- The conductor inside a cast-resin bushing on a 10 kV oil tank. It joins a plug-in cable elbow outside to a bolted lead inside.
- Datum: the tank panel's outer face. The resin surrounds the rod from 75 mm inside to 103 mm outside.
- Elbow: a pin 7.9 mm across enters 32 mm deep from the outer end.
- A bought sprung contact band, 9.2 mm across and 18 mm long, grips the pin. Its middle lies 15 mm inside the outer end.
- Lead: a ring lug for M10, with washer and nut, is drawn against the rod 75 mm inside.
- Current: 200 A at most in service, 12.5 kA in a fault. Impulse: 75 kV.
- Hot oil at one end; the contact must stay good for years unattended.
- Yearly number: 1,800.

The rod needs a good contact at each end and a smooth surface between them.

- **Material:** ETP copper, turned from bar and silver-plated by 8 µm for the contacts.
- **Diameter:** 16 mm. The weakest section of the shank is round the band's groove, where 135 mm² remains: 200 / 135 = 1.5 A/mm². A fault of 12.5 kA makes 93 A/mm² there, about 50 K in a second.
- **Socket:** 8 mm across, which guides the pin with 0.1 mm of play. It is 40 mm deep, so the pin stops 8 mm short of its end.
- **Groove:** 9.2 mm across and 18.4 mm long. The 5.8 mm lip before it keeps the band in when the elbow is pulled.
- **Inner end:** an M10 stud 25 mm long. The 16 mm shoulder meets the lug directly, and a 3 mm thread relief lets the lug lie flat.
- **Shank:** plain, because edges under the resin would concentrate the field.

The part in CadQuery (millimetres):

```python
"""Bushing rod."""

import cadquery as cq

HV_IN = 75
CONE_Z = 55
CONE_L = 48
HV_ROD_D, HV_STUD_L, SOCKET_D, SOCKET_L = 16, 25, 8, 40
BAND_D = 9.2
BAND_L = 18
BAND_Z, BAND_SEAT_L = CONE_Z + CONE_L - 15, BAND_L + 0.4
UNDERCUT_D, UNDERCUT_L = 7.7, 3  # DIN 76 thread relief for M10


def make_bushing_rod():
    """A socket for the elbow's pin outside, grooved for its contact band; an M10 stud in the oil."""
    r, tip, end = HV_ROD_D / 2, CONE_Z + CONE_L, -HV_IN - HV_STUD_L
    band_seat = (
        cq.Workplane("XY", origin=(0, 0, BAND_Z))
        .circle(BAND_D / 2)
        .extrude(BAND_SEAT_L / 2, both=True)
    )
    return (
        cq.Workplane("XY", origin=(0, 0, end))
        .circle(5)
        .extrude(HV_STUD_L - UNDERCUT_L)
        .faces("<Z")
        .edges()
        .chamfer(1)
        .faces(">Z")
        .workplane()
        .circle(UNDERCUT_D / 2)
        .extrude(UNDERCUT_L)
        .faces(">Z")
        .workplane()
        .circle(r)
        .extrude(HV_IN + tip)
        .faces(">Z")
        .workplane()
        .hole(SOCKET_D, SOCKET_L)
        .cut(band_seat)
    )


result = make_bushing_rod()
```
